A gas-operated valve for deionised water or nitrogen needs a moving core, 1,200 a year, that lifts a soft rubber poppet 3 mm off its seat. Heights count from the floor of the poppet's socket, which is 7.9 mm wide with an inner bead 0.6 mm high at 3 to 5 mm. Above it come a guide bore of 8 mm at 30 to 36.5 mm, a cylinder of 32 mm at 38 to 54.5 mm, and the cap's roof at 68 mm; pilot gas at 2.1 to 2.4 bar enters the cylinder's bottom, and a spring, 14 mm inside and 21 mm long when shut, stands between the roof and the core and pushes down with 82 N, or 103 N when open. The core stays on the dry side of the rubber, may be greased, and must itself limit the lift.

Pilot gas must lift the core against the spring. A piston filling the 32 mm cylinder, less the 8 mm stem, has 754 mm². At 2.1 bar that is 158 N against 103 N, which leaves 55 N for seal friction.

Stem and piston are one piece of turned acetal. It slides well on greased seals, and water never reaches it.

The stem is 7.9 mm and the piston 31.9 mm across, so the O-rings do the sealing. A 5.5 x 1.5 ring on the stem is squeezed by 17 per cent, and a 28 x 2 ring on the piston by 12, to keep friction low. The stem's ring sits at 32 mm and stays inside the guide over the whole lift.

The piston spans 40 to 47 mm, and the spring stands on it. A 10 mm boss inside the spring ends at 65 mm and stops on the cap after 3 mm.

At the foot, a groove 0.6 mm deep takes the poppet's bead, so the rubber snaps on. The weakest section, 5.5 mm across, carries the spring's 82 N at 3.5 MPa.

The model, in OpenSCAD:

```openscad
// Valve stem. Stem and piston in one, on the diaphragm's dry side, where their rings are greased; the boss stops on the cap. z = 0 lies 26 mm above the floor of the poppet's socket, on which the foot stands.

$fn = 96;
eps = 0.01;

VALVE_LIFT = 3;
BLOCK_H = 60;
SEAT_Z = 32;
STEM_D = 8;
STEM_RING_Z = 6;
PISTON_D = 32;
PISTON_Z = [14, 21];
SPRING_L = 21;
POPPET_T = 2;
POPPET_CATCH = [3, 5, 0.6];

foot = SEAT_Z - BLOCK_H + POPPET_T;
stem = STEM_D / 2 - 0.05;
piston = PISTON_D / 2 - 0.05;
under = PISTON_Z[0];
over = PISTON_Z[1];
top = over + SPRING_L - VALVE_LIFT;
middle = (under + over) / 2;
low = POPPET_CATCH[0];
high = POPPET_CATCH[1];
catch = POPPET_CATCH[2];

module groove(radii, heights) {
    translate([radii[0], heights[0]])
        square([radii[1] - radii[0] + eps, heights[1] - heights[0]]);
}

rotate_extrude()
    difference() {
        polygon([
            [0, foot], [stem - 0.3, foot], [stem, foot + 0.8], [stem, under],
            [piston, under], [piston, over], [5, over], [5, top], [0, top]
        ]);
        groove([stem - catch, stem], [foot + low, foot + high]);
        groove([2.75, stem], [STEM_RING_Z - 1, STEM_RING_Z + 1]);
        groove([PISTON_D / 2 - 1.75, piston], [middle - 1.35, middle + 1.35]);
    }
```
